The foot of a bench-top collaborative robot arm carries the first joint and lets an 8 mm cable in through an M16 x 1.5 gland; 600 a year are needed, sealed to IP54 with a cover underneath. Heights are from the bench, where it meets four M6 bolts on a 110 mm circle and two opposite 5 mm dowels, 7 mm tall, on a 116 mm circle, 9 degrees from the bolts; at 74.5 mm sits the joint's 54 mm output disc with twelve M3 threads on a 40 mm circle, a 24 mm shaft end 1 mm below it, a 64 mm casing turning from 1 mm above it, and a 10 mm wire sleeve bonded on the axis; at 84 mm a 90 mm housing turns, its seam closed by a rubber band on an 86 mm seat from 78 mm up. The worst load is 150 N sideways, 875 mm up.

The push tilts the foot with 150 N × 0.875 m = 131 N m. Two bolts on one side, 78 mm from the other pair, take about 840 N each, so casting needs set the walls more than strength does.

I cast it in A356 in a gravity die, then machine and paint it. The 128 mm foot leaves at least 2.3 mm of metal outside the dowel holes. Four pockets, open to the outside, give access to bolt seats 12 mm thick. One dowel gets a round hole and the other a radial slot, so a small error in their spacing does no harm.

The top is a 6 mm web with a 54 mm recess, 0.7 mm deep, which centres the output disc and stays 0.3 mm clear of the turning casing. The underside is hollow, so that the twelve screws and the wires can be reached; a 4 mm recess takes the cover. Behind the gland the inside is flat and leaves 6 mm of thread. Cast walls have 1.5 degrees of draft.

The part in FreeCAD (millimetres):

```python
"""Base."""

import FreeCAD as App
import Part
from FreeCAD import Vector
from math import cos, radians, sin, tan

SHOULDER_Z = 145
PITCH = {2: 0.4, 2.5: 0.45, 3: 0.5, 6: 1, 10: 0.75, 16: 1.5}
CLEAR = {2: 2.4, 2.5: 2.9, 3: 3.4, 6: 6.6}
GAP = 0.5
BAND_T = 2
WEB, PILOT, RELIEF = 6, 0.7, 1.5  # the plate on a reducer's output, its centring recess, and room for the input shaft's end
OUT_M = 3
SLEEVE_HOLE = 10.1
FOOT_D, FOOT_H, NECK_Z, BASE_WALL, BASE_DRAFT = 128, 12, 66, 4, 1.5
BOLT_CIRCLE = 110
BOLT_M = 6
BOLT_SEAT = 13
BOLT_POCKET = 19
FOOT_WALL, FOOT_WALL_H = 7.5, 21
DOWEL_D, DOWEL_H, DOWEL_SLOT, DOWEL_CIRCLE, DOWEL_ANGLE = 5, 8, 7, 116, 36  # a hole 5 H7 and a slot for the bench's dowels ISO 8734
COVER_D = 120
COVER_W = 59
COVER_MIDDLE = 99
COVER_ROUND = 5
COVER_SUNK = 4
COVER_CIRCLE = 92
COVER_M = 2.5
COVER_TAP = 5
GLAND_M = 16
GLAND_Z = 32
GLAND_LEAN = 19
GLAND_FACE = 23
GLAND_SUNK = 1.5
GLAND_WALL = 7.5

# housing of the large joint: radius, barrel's length to the seam band, the band's width
R, FRONT, BAND = 45, 61, 6
# its hollow strain wave unit
FLANGE_T, FLANGE_BOLT_M = 7, 3
OUT_Z, OUT_D, OUT_CIRCLE, OUT_BOLTS, SHAFT = 20, 54, 40, 12, 24

TOP = SHOULDER_Z - FRONT - GAP
FACE = SHOULDER_Z - FRONT + GAP + FLANGE_BOLT_M + FLANGE_T - OUT_Z  # the output face
BASE_WEB = FACE - WEB
LEAN = tan(radians(BASE_DRAFT))
Z_AXIS = Vector(0, 0, 1)


def outline(corners):
    """A closed wire through (point, rounding) corners."""
    bends = []
    for i, (point, rounding) in enumerate(corners):
        if not rounding:
            bends.append((point, None, point))
            continue
        back = (corners[i - 1][0] - point).normalize()
        ahead = (corners[(i + 1) % len(corners)][0] - point).normalize()
        half = back.getAngle(ahead) / 2
        reach = rounding / tan(half)
        middle = point + (back + ahead).normalize() * (rounding / sin(half) - rounding)
        bends.append((point + back * reach, middle, point + ahead * reach))
    edges = []
    for (start, middle, end), following in zip(bends, bends[1:] + bends[:1]):
        if middle is not None:
            edges.append(Part.Arc(start, middle, end).toShape())
        edges.append(Part.LineSegment(end, following[0]).toShape())
    return Part.Wire(edges)


def turned(*corners):
    """A solid of revolution about z from (radius, z) corners; a third number rounds the corner."""
    section = outline([(Vector(corner[0], 0, corner[1]), corner[2] if corner[2:] else 0) for corner in corners])
    return Part.Face(section).revolve(Vector(), Z_AXIS, 360)


def cylinder(z, radius, height):
    return Part.makeCylinder(radius, height, Vector(0, 0, z))


def holes(z, radius, height, circle, start, count):
    """Cylinders spread evenly over a circle."""
    angles = [radians(start + 360 * i / count) for i in range(count)]
    return [Part.makeCylinder(radius, height, Vector(circle / 2 * cos(a), circle / 2 * sin(a), z)) for a in angles]


def gland(z, radius, height):
    """A cylinder that starts at a height over the leaning wall and points outward."""
    r = FOOT_D / 2 - (FOOT_D / 2 - R) * (GLAND_Z - FOOT_H) / (NECK_Z - FOOT_H)
    lean = radians(GLAND_LEAN)
    normal = Vector(0, cos(lean), sin(lean))
    return Part.makeCylinder(radius, height, Vector(0, r, GLAND_Z) + normal * z, normal)


def bolt_pockets(z, height, grow=0):
    """Four rounded corners, open to the outside."""
    size = FOOT_D / 2
    middle = BOLT_CIRCLE / 2 * cos(radians(45)) - BOLT_POCKET / 2 + size / 2
    sections = []
    for level, spread in ((z, grow), (z + height, grow + LEAN * height)):
        near = middle - size / 2 - spread
        far = middle + size / 2 + spread
        corners = ((near, near), (far, near), (far, far), (near, far))
        sections.append(outline([(Vector(x, y, level), BOLT_POCKET / 2 + spread) for x, y in corners]))
    pocket = Part.makeLoft(sections, True, True)
    return [pocket.rotated(Vector(), Z_AXIS, angle) for angle in (0, 90, 180, 270)]


def base_room():
    """The hollow under the base."""
    inside = FOOT_D / 2 - FOOT_WALL
    room = turned((0, 0), (inside, 0), (inside - LEAN * FOOT_WALL_H, FOOT_WALL_H), (R - BASE_WALL - 2, BASE_WEB - 1, 3), (0, BASE_WEB - 1))
    room = room.cut(bolt_pockets(-3, BASE_WEB + 3, BASE_WALL - 0.8))
    return room.cut(gland(-GLAND_WALL, FOOT_D, FOOT_D))


def base_skin():
    skin = turned((0, 0), (FOOT_D / 2, 0), (FOOT_D / 2 - LEAN * FOOT_H, FOOT_H), (R + 0.2, NECK_Z, 30), (R + 0.2 - LEAN * (TOP - NECK_Z), TOP), (0, TOP))
    pockets = []
    for pocket in bolt_pockets(FOOT_H + 1, TOP):
        floor = [e for e in pocket.Edges if e.BoundBox.ZMax < FOOT_H + 2]
        pockets.append(pocket.makeFillet(2, floor))
    return skin.cut(pockets)


def cover_outline():
    """A cross between the pads of the bolts."""
    along = Part.makeBox(FOOT_D, COVER_W, COVER_SUNK, Vector(-FOOT_D / 2, -COVER_W / 2, 0))
    across = Part.makeBox(COVER_W, FOOT_D, COVER_SUNK, Vector(-COVER_W / 2, -FOOT_D / 2, 0))
    cross = along.fuse(across).common(cylinder(0, COVER_D / 2, COVER_SUNK))
    cross = cross.fuse(cylinder(0, COVER_MIDDLE / 2, COVER_SUNK)).removeSplitter()
    upright = [e for e in cross.Edges if e.BoundBox.ZLength > COVER_SUNK / 2 and abs(e.CenterOfMass.y) > 1]
    return cross.makeFillet(COVER_ROUND, upright)


def dowel_slot():
    r = DOWEL_D / 2
    x = (DOWEL_SLOT - DOWEL_D) / 2
    wire = Part.Wire([
        Part.LineSegment(Vector(-x, -r, 0), Vector(x, -r, 0)).toShape(),
        Part.Arc(Vector(x, -r, 0), Vector(x + r, 0, 0), Vector(x, r, 0)).toShape(),
        Part.LineSegment(Vector(x, r, 0), Vector(-x, r, 0)).toShape(),
        Part.Arc(Vector(-x, r, 0), Vector(-x - r, 0, 0), Vector(-x, -r, 0)).toShape(),
    ])
    slot = Part.Face(wire).extrude(Vector(0, 0, DOWEL_H))
    return slot.translated(Vector(-DOWEL_CIRCLE / 2, 0, 0)).rotated(Vector(), Z_AXIS, DOWEL_ANGLE)


base = base_skin().cut(base_room())

# The end that takes the reducer's output: cup, band step and seat
band = cylinder(SHOULDER_Z - FRONT - BAND, R + 2, BAND).cut(cylinder(SHOULDER_Z - FRONT - BAND, R - BAND_T, BAND))
base = base.cut(cylinder(FACE + PILOT, R - 5, SHOULDER_Z - FRONT - FACE - PILOT))
base = base.cut(band)
base = base.cut(cylinder(FACE, OUT_D / 2, 1))
base = base.cut(cylinder(FACE - RELIEF, SHAFT / 2 + 1, RELIEF))
base = base.cut(cylinder(BASE_WEB - 1, SLEEVE_HOLE / 2, WEB + 1))
base = base.cut(holes(BASE_WEB - 1, CLEAR[OUT_M] / 2, WEB + 1, OUT_CIRCLE, 0, OUT_BOLTS))
base = base.cut(cylinder(BASE_WEB - 1.5, (OUT_CIRCLE + 7) / 2, 1.5))

# Bolts to the bench
base = base.cut(holes(FOOT_H, BOLT_SEAT / 2, 1, BOLT_CIRCLE, 45, 4))
base = base.cut(holes(0, CLEAR[BOLT_M] / 2, FOOT_H, BOLT_CIRCLE, 45, 4))

# Cable gland
base = base.cut(gland(-GLAND_SUNK, GLAND_FACE / 2, 5))
base = base.cut(gland(-GLAND_SUNK - GLAND_WALL - 2, GLAND_M / 2, GLAND_WALL + 2))

# Cover and its blind tapped holes, drilled three pitches deeper
base = base.cut(cover_outline())
base = base.cut(holes(COVER_SUNK, COVER_M / 2, COVER_TAP, COVER_CIRCLE, 45, 4))
base = base.cut(holes(COVER_SUNK, (COVER_M - PITCH[COVER_M]) / 2, COVER_TAP + 3 * PITCH[COVER_M], COVER_CIRCLE, 45, 4))

# Dowels
base = base.cut(holes(0, DOWEL_D / 2, DOWEL_H, DOWEL_CIRCLE, DOWEL_ANGLE, 1))
base = base.cut(dowel_slot())

result = base.removeSplitter()
Part.show(result)
```
